The control tower of a floor coating robot ends in a cap, and this part is the cap's front and two sides. The datum is the middle of the front face's lower edge. The tower is 960 mm wide, and the cap's roof lies 198 up. Three M4 screws come up through the tower's ledge, 18 back, at the middle and 330 to each side. Each side takes a welded-in stop-button pocket, 110 mm square, centred 70 back and 115 up, and must bear a slap on the button. The front takes a flush speaker face of 104 × 76 mm, centred 326 to the right and 116 up, on four M4 studs at ±61 by ±28. A hinged flap closes the rear: its side edges stand 237 back up to a height of 107, then slant to 167 back at 180. Its two magnetic catches, flush with the cap's sides, stand from 190 to 237 back and reach 36 up. On the right, two antenna leads of 3 mm come out between the side and the flap's upright edge. Drips and dust reach the outside. Sixty a year.

One sheet wrapped round the front gives two clean corners and no visible seam. I use DC01, 1.5 mm thick, laser cut and bent, then powder coated once the roof and pockets are welded in.

Two upright bends form the U, 960 mm wide. A third turns a 32 mm flange inwards along the front's lower edge. It holds three clinch nuts for the screws from below, so these don't show outside. Small reliefs at the lower corners let the flange bend free of the sides.

The sides follow the flap's outline and stop 7 mm short of its upright edge, so that it closes without rubbing or pinching the antenna leads. Their lowest 37 mm end further forward, 190 mm back, to clear the catches. The pocket openings are 110 mm square; the welded pans stiffen the sheet where the buttons are struck. The speaker's opening has 0.5 mm of play all round, with four holes for pressed studs.

The part in OpenSCAD (millimetres):

```openscad
// Cap shell. The brief's datum lies at x = 315, y = 0, z = 1272; x runs back, y to the robot's right and z up.

$fn = 96;
eps = 0.01;

HALF = 480;
TOWER_X = 315;
REAR = 605;
LEDGE_Z = 1272;
ROOF_Z = 1470;
SKIN = 1.5;
STOP_AT = [385, 1387];
STOP_POCKET = 110;
SPEAKER = [326, 1388];
SPEAKER_FACE = [104, 76];
SPEAKER_STUDS = [for (y = [-61, 61], z = [-28, 28]) [y, z]];
CONSOLE_X = 505;
FLAP_X = 467;
FLAP_CHEEK_X = 552;
CATCH_Z = 1294;
CAP_SCREWS = [for (y = [-330, 0, 330]) [333, y]];
CLINCH_HOLE = 5.4;

BEND = 2 * SKIN;  // outside radius; the inside radius is SKIN

side = [
    [TOWER_X, LEDGE_Z + 2 * SKIN],
    [TOWER_X + 2 * SKIN, LEDGE_Z + 2 * SKIN],
    [TOWER_X + 2 * SKIN, LEDGE_Z],
    [CONSOLE_X, LEDGE_Z],
    [CONSOLE_X, CATCH_Z + 15],
    [FLAP_CHEEK_X - 7, CATCH_Z + 15],
    [FLAP_CHEEK_X - 7, 1377],
    [476, 1450],
    [478, 1460],
    [FLAP_X, ROOF_Z],
    [TOWER_X, ROOF_Z]
];

function arc(centre, r, start, end, steps = 24) =
    [for (i = [0:steps])
        let (a = start + (end - start) * i / steps)
        centre + r * [cos(a), sin(a)]];

// Sketch coordinates are (y, z) across x and (x, z) across y.
module across_x(start, end) {
    translate([start, 0, 0])
        rotate([90, 0, 90])
            linear_extrude(end - start)
                children();
}

module across_y(half) {
    rotate([90, 0, 0])
        linear_extrude(2 * half, center = true)
            children();
}

module rounded(size, radius) {
    offset(r = radius)
        square([size[0] - 2 * radius, size[1] - 2 * radius], center = true);
}

module speaker_face(play = 0) {
    rounded([SPEAKER_FACE[0] + 2 * play, SPEAKER_FACE[1] + 2 * play], 9 + play);
}

// Front and both cheeks, seen from above.
module wrap_section() {
    right = [TOWER_X + BEND, HALF - BEND];
    left = [TOWER_X + BEND, -HALF + BEND];
    polygon(concat(
        [[REAR, HALF]],
        arc(right, BEND, 90, 180),
        arc(left, BEND, 180, 270),
        [[REAR, -HALF], [REAR, -HALF + SKIN]],
        arc(left, SKIN, 270, 180),
        arc(right, SKIN, 180, 90),
        [[REAR, HALF - SKIN]]
    ));
}

// Ledge flange, folded back from the foot of the front.
module ledge_section() {
    bend = [TOWER_X + BEND, LEDGE_Z + BEND];
    polygon(concat(
        [[TOWER_X, LEDGE_Z + 20]],
        arc(bend, BEND, 180, 270),
        [[TOWER_X + 32, LEDGE_Z], [TOWER_X + 32, LEDGE_Z + SKIN]],
        arc(bend, SKIN, 270, 180),
        [[TOWER_X + SKIN, LEDGE_Z + 20]]
    ));
}

difference() {
    union() {
        intersection() {
            translate([0, 0, LEDGE_Z - 1])
                linear_extrude(ROOF_Z - LEDGE_Z + 2)
                    wrap_section();
            across_y(HALF + 1)
                polygon(side);
        }
        across_y(HALF - 6)
            ledge_section();
    }

    // Stop pockets in both cheeks
    across_y(HALF + eps)
        translate(STOP_AT)
            rounded([STOP_POCKET, STOP_POCKET], 3);

    // Cap screws
    for (p = CAP_SCREWS)
        translate([p[0], p[1], LEDGE_Z - eps])
            cylinder(d = CLINCH_HOLE, h = SKIN + 2 * eps);

    // Speaker face and studs
    across_x(TOWER_X - eps, TOWER_X + SKIN + eps)
        translate(SPEAKER) {
            speaker_face(0.5);
            for (p = SPEAKER_STUDS)
                translate(p)
                    circle(d = 4);
        }
}
```
